A pull on a motor's two cables must not reach the seals behind, so a jaw presses both cables down into a fixed plate, 5,000 jaws a year. From the centre of the flat face that the jaw slides on, the cables, 13 and 10 mm across, pass at 8.5 and -9.5 mm; each should be bitten by 0.9 mm from above, and the plate's own ribs bite as much from below. The plate is 3 mm thick and 13.5 mm high above centre, with an opening 31.2 mm wide from 1.8 mm up. In pockets 15.6 to 19.4 mm out on either side it has ramps at 30 degrees to its screws, falling from 8.3 mm up at the flat face to 7.25 mm at 1.8 mm off it; tightening drives them over the jaw with about 200 N. It is hosed down and may reach 100 °C. The plate's ramps run on at the same slope along two horns, which reach 2.2 mm past the flat face, into windows there, and start 9.56 mm up; so they catch the open jaw, which can stand 1.8 mm high on the cables.

The jaw is pushed by ramps, so it has a wing on each side, 3 mm wide and sloped at the same 30 degrees. As the plate is screwed home, the wings turn its travel into a downward push, and the jaw needs no screws of its own.

The body is 30.8 mm wide, which leaves 0.2 mm a side in the opening, and 3 mm thick, flush with the plate. Each cable seat has one rib, 0.5 mm high with a 1.2 mm crest. The seats' centres lie 0.4 mm low, so rib and shift together bite 0.9 mm. The rib concentrates the push, where a smooth seat would let the jacket slide.

Glass-filled nylon is stiff enough for the wings and does not corrode. One slide of the mould forms both seats, so no parting line leaves flash across the ribs. The gate is on a wing, out of sight in its pocket.

The part in FreeCAD (millimetres):

```python
"""Clamp jaw."""

import math
import FreeCAD as App
import Part
from FreeCAD import Vector

OUTLET_H = 27
CLAMP_T = 3
JAW_W, JAW_FOOT, SEAM = 31, 2, 0.2
JAW_BITE, GRIP_RIB, GRIP_CREST = 1.8, 0.5, 1.2  # from rib to rib; jaw and plate share it, so that the cable stays in the middle of its O-ring
SEAT_SHIFT = JAW_BITE / 2 - GRIP_RIB
WING_W, WING_H, WING_T, WING_Y, RAMP_ANGLE = 3, 4.5, 1.8, 5, 30  # as the clamp plate is screwed home, the ramps of the jaw's wings force it down
CABLES = {"Power": (13, 10, 8.5, 33.5), "Feedback": (10, 7, -9.5, 31)}  # jacket, filler, place across the jaw from its centre, length


def lean(height, angle):
    """How far a drafted wall moves over that height."""
    return height * math.tan(math.radians(angle))


def outline(points):
    """A flat face through the points."""
    return Part.Face(Part.makePolygon([*points, points[0]]))


def inside_cut(profile):
    points = [*profile, (0, profile[-1][1]), (0, profile[0][1])]
    return outline([Vector(r, 0, z) for r, z in points])


def ramp(height):
    """How far up the clamp the ramps lie, at a height off the flat face that the jaw slides on."""
    return WING_Y + WING_H / 2 + lean(WING_T - height, RAMP_ANGLE)


def ribbed_seats(drop):
    """The room for the two cables in clamp plate or jaw, each with a rib round its middle."""
    seats = []
    for d, _, across, _ in CABLES.values():
        half = [(d / 2, CLAMP_T / 2), (d / 2, GRIP_CREST / 2 + GRIP_RIB), (d / 2 - GRIP_RIB, GRIP_CREST / 2)]
        profile = [(r, CLAMP_T / 2 + way * z) for way in (-1, 1) for r, z in half[::-way]]
        seat = inside_cut(profile).revolve(Vector(0, 0, 0), Vector(0, 0, 1), 360)
        seats.append(seat.translated(Vector(across, -drop, 0)))
    return seats


def jaw_wings(span, back=0):
    low = WING_Y - WING_H / 2
    points = [(low, back), (ramp(back), back), (ramp(WING_T), WING_T), (low, WING_T)]
    return outline([Vector(-span / 2, y, z) for y, z in points]).extrude(Vector(span, 0, 0))


width = JAW_W - SEAM
jaw = Part.makeBox(width, OUTLET_H / 2 - JAW_FOOT, CLAMP_T, Vector(-width / 2, JAW_FOOT, 0))
top_edge = [e for e in jaw.Edges if e.CenterOfMass.y > OUTLET_H / 2 - 0.01 and e.CenterOfMass.z > CLAMP_T - 0.01]
jaw = jaw.makeFillet(0.8, top_edge)
jaw = jaw.fuse(jaw_wings(JAW_W + 2 * WING_W - SEAM)).removeSplitter()
for seat in ribbed_seats(SEAT_SHIFT):
    jaw = jaw.cut(seat)

result = jaw.removeSplitter()
Part.show(result)
```
